Holds a display module up against its window from inside a robot's deck.

Datum: the middle of the module's back, y forward.
- The module measures 144 × 106 × 14 mm. Its cable socket, 14 × 6 mm, stands out of the back at the middle, and the plug must go in with the part fitted.
- Four bosses with M4 threads end level with the module's back, at x ±83 and y +20 and −14.
- A foam gasket between glass and deck pushes the module back with about 150 N.
- It is fitted from below, inside the finished body, with one hand.
- Indoors, dry side of the gasket. Five a year.

Because the bosses end level with the module's back, a flat plate reaches both, and no bends are needed. I laser it from 2 mm 5052.

The plate is 186 × 54 mm, which leaves 10 mm from each screw's centre to the edge. Its window is 124 × 30 mm. It clears the cable socket and its plug, and the plate still laps 10 mm under the module at each end.

Each end carries half of the gasket's 150 N, with 11 mm from the module's edge to the screws: 75 × 11 = 825 N mm. At the screws the two holes leave a section of 45 × 2 mm, so the stress is 825/30 = 28 MPa. Should the ends tilt on their screws, the same moment reaches the two 12 mm strips beside the window: 825/16 = 52 MPa, still far below what 5052 bears.

Holes of 4.5 mm let the four M4 screws find their threads. They sit 3 mm forward of the module's middle on average, so the outline is centred there too.

The part in FreeCAD (millimetres):

```python
"""Display frame. z = 0 is its underside; the module's back lies on its upper face, z = 2."""

import FreeCAD as App
import Part
from FreeCAD import Vector

SIDES = (-1, 1)
DISPLAY, DISPLAY_SCREWS = (144, 106, 14), [(side * 83, y) for side in SIDES for y in (20, -14)]  # 5.7 inch module
FRAME_T = 2
FRAME_EDGE = 10
CLEAR = {3: 3.4, 4: 4.5, 5: 5.5, 6: 6.6, 8: 9}


def rounded_plate(width, height, radius, y):
    """Plate centred on (0, y), its upright edges rounded"""
    plate = Part.makeBox(width, height, FRAME_T, Vector(-width / 2, y - height / 2, 0))
    upright = [e for e in plate.Edges if e.BoundBox.ZLength > FRAME_T / 2]
    return plate.makeFillet(radius, upright)


def display_frame():
    """Clamps the display up against its window"""
    xs, ys = zip(*DISPLAY_SCREWS)
    y = (min(ys) + max(ys)) / 2
    plate = rounded_plate(2 * (max(xs) + FRAME_EDGE), max(ys) - min(ys) + 2 * FRAME_EDGE, 5, y)
    window = rounded_plate(DISPLAY[0] - 2 * FRAME_EDGE, max(ys) - min(ys) - 4, 5, y)
    holes = [Part.makeCylinder(CLEAR[4] / 2, FRAME_T, Vector(*screw, 0)) for screw in DISPLAY_SCREWS]
    return plate.cut([window] + holes)


frame = display_frame()

result = frame
Part.show(result)
```
